Inside a mulcher's chassis, the engine's belt turns a pulley at the front of the frame. Hands, hoses and falling twigs must be kept off it from above and in front.

Measure from the pulley's axis and mid-plane:
1. Pulley and belt reach a radius of 77 mm. The pulley is 44 mm wide. The belt runs back, nearly level, to the engine. A 5 mm chassis plate stands 39 mm to the right of the mid-plane and reaches 54 mm above the axis.
2. The chassis wall's inner face lies 106 mm to the right. It has two 6.6 mm holes, 146 and 166 mm behind the axis and 32 mm above it. Screws enter from outside, and nobody can hold a nut inside.
3. The mower head swings in front and comes within 116 mm of the axis.
4. Engine parts hang from 137 mm above the axis. Lower down, the cylinder stands 60 mm to the left, and the exhaust pipe crosses 191 mm behind the axis with its underside 94 mm above it.
5. It carries only its own weight, vibration and light knocks.
6. It must come off for a belt change. 300 a year.

A hood open at the bottom lets clippings fall out, so I cover only the top, the front and the sides. One strip of 2 mm DC01, 84 mm wide, starts 179 mm behind the axis, runs level 90 mm above it, slopes down at 45 degrees and ends as an upright front. Its inside stays about 11 mm from the belt. Its corners lie within 100 mm of the axis, clear of the swinging head.

At the rear a 46 mm wide tongue of the same sheet reaches across to the wall and turns down against it for 72 mm. It carries two pressed-in M6 nuts, so both screws can be driven from outside.

Everything comes from one blank, laser-cut and bent, then powder coated. The rear end lies 7 mm from the exhaust pipe, where ordinary powder can scorch, so it takes a silicone powder made for exhausts. The single blank leaves no weld in a part that shakes with the engine. The price is a tongue on one side only, and for a plain strip that is too weak. A hand that leans on the front bend with 50 N pushes it down about 20 mm: the strip bends 7 mm, the tongue's twist adds 8 mm, and the bending of tongue and foot 5 mm. The belt is only 11 mm below. So a third M6 screw holds the guard, straight above the axis and 34 mm to the right of the mid-plane. It is driven from above, with a washer, into a bracket on the chassis plate. Its hole is 8 mm wide, because the welded bracket can stand 1 mm off. The same hand then moves the front bend about 1 mm, even at its left end, 64 mm beside the screw: the bracket's tilt gives about 0.6 mm, and the sheet's twist and bending the rest.

A plain strip leaves the sides open too. It ends 8 mm beyond the pulley's left face, so a hand that comes down beside it reaches pulley and belt. Both edges are therefore turned down from the same blank: the left one by 110 mm, level with the front's lower edge, and the right one, ahead of the tongue, by 40 mm. They run on under the slope, 2 mm clear of it. The left one is bent last, since it is longer than the strip is wide. Its inside lies 6 mm from the pulley's face, and 50 N on its front lower corner bends it in by about 4 mm.

On the right that is not enough: the chassis plate is 54 mm high only near the axis and falls away behind and ahead of it, so a hand that comes down along the wall still reaches the pulley's rim. I therefore ask the chassis's designer for a larger plate and for the third screw's bracket; the machine must not run without them. The plate must stand 54 mm above the axis from the guard's rear end forward, stay 7 mm inside the slope and the front, and reach down to the front's lower edge. Over its first 58 mm, where the tongue leaves no edge to turn down, it must stand 81 mm above the axis, 7 mm below the sheet. The bracket is an angle of 3 mm steel, 40 mm long, welded to the plate's right face with 10 mm of overlap. It rises 34 mm over the plate and has a welded M6 nut under its top.

CAD program (FreeCAD, mm):

```python
"""Inner guard. x is forward, y to the left, z up; the pulley's axis lies at x = 531, z = 340, and its mid-plane at y = -188."""

import math
import FreeCAD as App
import Part
from FreeCAD import Vector

CLINCH_HOLE = {5: 6.4, 6: 8.7}
WALL_Y, WALL_T = 300, 6
INSIDE = WALL_Y - WALL_T
INNER_BELT_Y = -188
SKIN_T = 2


def outline(points):
    """A face through the corners (u, v) or (u, v, radius)."""
    spots, bends = [Vector(p[0], p[1], 0) for p in points], []
    for k, (spot, point) in enumerate(zip(spots, points)):
        if len(point) < 3 or not point[2]:
            bends.append([spot])
            continue
        a, b = (spots[k - 1] - spot).normalize(), (spots[(k + 1) % len(spots)] - spot).normalize()
        half, r = math.acos(a.dot(b)) / 2, point[2]
        bends.append([spot + a * (r / math.tan(half)), spot + (a + b).normalize() * (r / math.sin(half) - r), spot + b * (r / math.tan(half))])
    edges = []
    for bend, after in zip(bends, bends[1:] + bends[:1]):
        if len(bend) == 3:
            edges.append(Part.Arc(*bend).toShape())
        if (after[0] - bend[-1]).Length > 1e-6:
            edges.append(Part.LineSegment(bend[-1], after[0]).toShape())
    return Part.Face(Part.Wire(edges))


def strip(points, thickness, radius):
    """The section of a bent sheet that lies to the right of the line through the points; radius is the inside one."""
    spots = [Vector(u, v, 0) for u, v in points]
    ways = [(b - a).normalize() for a, b in zip(spots, spots[1:])]
    near, far = [], []
    for spot, a, b in zip(spots, ways[:1] + ways, ways + ways[-1:]):
        turn, other = a.cross(b).z, spot + Vector(a.y + b.y, -a.x - b.x, 0) * (thickness / (1 + a.dot(b)))
        bent = abs(turn) > 1e-6
        near.append((spot.x, spot.y, bent * (radius + thickness * (turn < 0))))
        far.append((other.x, other.y, bent * (radius + thickness * (turn > 0))))
    return outline(near + far[::-1])


def side_view(y=0):
    """The placement of a side view at y; it extrudes toward the right side."""
    return App.Placement(Vector(0, y, 0), App.Rotation(Vector(1, 0, 0), 90))


def front_view(x=0):
    """The placement of a section across the guard at x; it extrudes forward."""
    return App.Placement(Vector(x, 0, 0), App.Rotation(Vector(1, 1, 1), 120))


def extruded(face, placement, amount):
    solid = face.extrude(Vector(0, 0, amount))
    solid.Placement = placement
    return solid


INNER_GUARD_SCREWS = [(385, 372), (365, 372)]
TOP_SCREW, TOP_SCREW_HOLE = (531, INNER_BELT_Y - 34), 8  # M6 with a washer, into the bracket on the chassis plate

top, tab, foot = 430, (352, 398), 320
left, right = INNER_BELT_Y + 30, INNER_BELT_Y - 54
relief, bend_end = 6, 558  # the side bends stop short of the tongue and of the slope's bend
edge = top - relief

tongue = strip([(bend_end + relief, top), (572, top), (621, 381), (621, foot)], SKIN_T, 14)
parts = [extruded(tongue, side_view(left), left - right)]
for start, end, section in (  # the level part, from the front to the tongue
    (bend_end, bend_end + relief, [(right + relief, top), (left - relief, top)]),
    (tab[1] + relief, bend_end, [(right, edge), (right, top), (left, top), (left, edge)]),
    (tab[1], tab[1] + relief, [(right + relief, top), (left, top), (left, edge)]),
    (tab[0], tab[1], [(-INSIDE, 358), (-INSIDE, top), (left, top), (left, edge)]),
):
    parts.append(extruded(strip(section, SKIN_T, 2), front_view(start), end - start))
for y, side in (  # the turned-down edges run on under the slope, 2 clear of it
    (left, [(tab[0], foot), (617, foot), (617, 379, 12), (572, edge), (tab[0], edge)]),
    (right + SKIN_T, [(tab[1] + relief, top - 40), (606, top - 40), (572, edge), (tab[1] + relief, edge)]),
):
    parts.append(extruded(outline(side), side_view(y), SKIN_T))
guard = parts[0].multiFuse(parts[1:]).removeSplitter()

holes = [Part.makeCylinder(CLINCH_HOLE[6] / 2, SKIN_T, Vector(x, -INSIDE, z), Vector(0, 1, 0)) for x, z in INNER_GUARD_SCREWS]
holes.append(Part.makeCylinder(TOP_SCREW_HOLE / 2, SKIN_T, Vector(*TOP_SCREW, top - SKIN_T)))
for hole in holes:
    guard = guard.cut(hole)

result = guard
Part.show(result)
```
